- Carries a lamp-mast socket out behind a machine's work plate.
- Datum: the plate's rear edge at the arm's centreline, on the plate's top face.
- The plate is 10 mm thick, with M5 threads 35 mm in from the edge, 17 mm either side of the centreline, and one on the centreline 9 mm in.
- The socket stands upright, its axis 83 mm behind the edge. Its round foot is 54 mm across and 14 mm thick, held from above by four M3 x 20 screws on a 45 mm circle, at 45° to the centreline.
- Load: 20 N in any direction at the top of a 500 mm mast, so 10 N m, and 1 kg of lamp and mast.
- Nothing may stand up above the arm on the plate side, where cloths wipe. Indoors; 100 needed yearly.

A flat bar does this job. I mill it from 6061 plate, 174 x 60 x 8 mm, and anodise it. The width leaves 3 mm beside the socket's foot, and the end runs 4 mm past it.

Thickness follows from the screws and the push. The M3 x 20 screws reach 6 mm below the foot, two diameters, and 8 mm holds that without their coming through. The weakest section crosses the single M5 hole, where about 50 mm of width is left: 10,000 / (50 x 8² / 6) = 19 MPa, far below what 6061 stands.

The M5 heads are sunk 5.5 mm, so they lie 0.5 mm below the top and a cloth passes over them. That leaves 2.5 mm under each head. When the mast is pushed away from the plate, the arm's inner end tries to lift, and the pair of screws farther in holds it down.

The part in build123d (millimetres):

```python
"""Post arm. The origin is the middle of its inner end, on the underside, 60 mm in from the plate's rear edge; x runs out toward the socket, z up."""

import math
from dataclasses import dataclass
from build123d import *

PZ = (0, 0, 1)
SUNK = (Align.CENTER, Align.CENTER, Align.MAX)
PITCH = {3: 0.5, 4: 0.7, 5: 0.8, 6: 1.0, 8: 1.25, 12: 1.75}
TAP_DRILL = {3: 2.5, 4: 3.3, 5: 4.2, 6: 5.0, 8: 6.8, 12: 10.2}
CLEARANCE = {3: 3.4, 4: 4.5, 5: 5.5, 6: 6.6, 8: 9.0, 12: 14.0}
COUNTERBORE = {3: 6.0, 4: 7.6, 5: 9.5, 8: 15.0}
COUNTERSINK = 2.24  # head of ISO 10642, in diameters
REAM_STOCK = 0.2
REAM_RUNOUT = 1.0
DOWEL_PLAY, DOWEL_FLOAT = 0.04, 1  # of a dowel in a slot: across it, and each way along it


@dataclass
class Holes:
    """Like holes that open toward `way` at the points `at`. Size is the thread, the dowel, or the diameter of plain holes."""
    kind: str  # plain, clear, counterbored, countersunk, tapped, reamed or slotted
    size: float
    way: tuple
    at: list
    depth: float
    seat: float = 0  # depth of the counterbore
    blind: bool = False
    along: tuple = None  # the direction of a slot

    @property
    def drill_depth(self):
        return self.depth + self.blind * (REAM_RUNOUT if self.kind == "reamed" else 2 * PITCH[self.size])


def grid(xs, ys, zs):
    """Every combination of the given coordinates."""
    many = lambda v: v if isinstance(v, (list, tuple, range)) else [v]
    return [(x, y, z) for x in many(xs) for y in many(ys) for z in many(zs)]


def pair(half, middle=0):
    return [middle - half, middle + half]


def square(circle, middle=0):
    """Coordinates of four holes at 45 degrees on a pitch circle."""
    return pair(circle / 2 * math.cos(math.radians(45)), middle)


def point(place, p):
    return tuple(round(v, 4) for v in (place * Pos(p)).position)


def direction(place, way):
    return tuple(round(v, 6) for v in (place * Pos(way)).position - place.position)


ARM_L = 174
ARM_W = 60
ARM_T = 8
ARM_SCREW_X, ARM_SCREW_Y = (25, 51), pair(17)
POST_X = 143
POST_FLANGE_T = 14
POST_PCD = 45


def behind(holes, place, own, kind, depth, gap=0, blind=False):
    """The holes that lie behind those of a piece at `place`, in the coordinates of the piece at `own`."""
    across = own.inverse() * place
    at = [point(across, Vector(p) - Vector(holes.way) * (holes.depth + gap)) for p in holes.at]
    return Holes(kind, holes.size, direction(across, holes.way), at, depth, blind=blind)


HERE = Location()
POST_SCREWS = Holes("clear", 3, PZ, grid(square(POST_PCD), square(POST_PCD), POST_FLANGE_T), POST_FLANGE_T)
ARM_SCREWS = Holes("counterbored", 5, PZ, [*grid(ARM_SCREW_X[0], ARM_SCREW_Y, ARM_T), (ARM_SCREW_X[1], 0, ARM_T)], ARM_T, 5.5)
ARM_HOLES = [ARM_SCREWS, behind(POST_SCREWS, Pos(POST_X, 0, ARM_T), HERE, "tapped", ARM_T)]


def facing(at, way):
    return Location(Plane(at, z_dir=way))


def dowel_slot(g):
    with BuildSketch(*(Plane(p, g.along, g.way) for p in g.at)) as slot:
        SlotCenterToCenter(2 * DOWEL_FLOAT, g.size + DOWEL_PLAY)
    return slot.sketch


def drill(*groups):
    """Cuts groups of holes into the part that is being built."""
    for g in groups:
        if g.kind == "slotted":
            extrude(dowel_slot(g), g.depth, dir=-Vector(g.way), mode=Mode.SUBTRACT)
            continue
        with Locations(*(facing(p, g.way) for p in g.at)):
            d = g.size if g.kind in ("plain", "tapped", "reamed") else CLEARANCE[g.size]
            Cylinder(d / 2, g.depth, align=SUNK, mode=Mode.SUBTRACT)
            if g.blind:
                core = TAP_DRILL[g.size] if g.kind == "tapped" else g.size - REAM_STOCK
                Cylinder(core / 2, g.drill_depth, align=SUNK, mode=Mode.SUBTRACT)
            if g.kind == "counterbored":
                Cylinder(COUNTERBORE[g.size] / 2, g.seat, align=SUNK, mode=Mode.SUBTRACT)
            if g.kind == "countersunk":
                head = COUNTERSINK * g.size
                Cone(d / 2, head / 2, (head - d) / 2, align=SUNK, mode=Mode.SUBTRACT)


def block(xs, ys, zs, mode=Mode.ADD):
    """A box between the given coordinates."""
    with Locations((min(xs), min(ys), min(zs))):
        Box(*(max(v) - min(v) for v in (xs, ys, zs)), align=Align.MIN, mode=mode)


xs = (0, ARM_L)
ys = pair(ARM_W / 2)
zs = (0, ARM_T)
holes = ARM_HOLES

with BuildPart() as plate:
    block(xs, ys, zs)
    drill(*holes)

result = plate.part
```
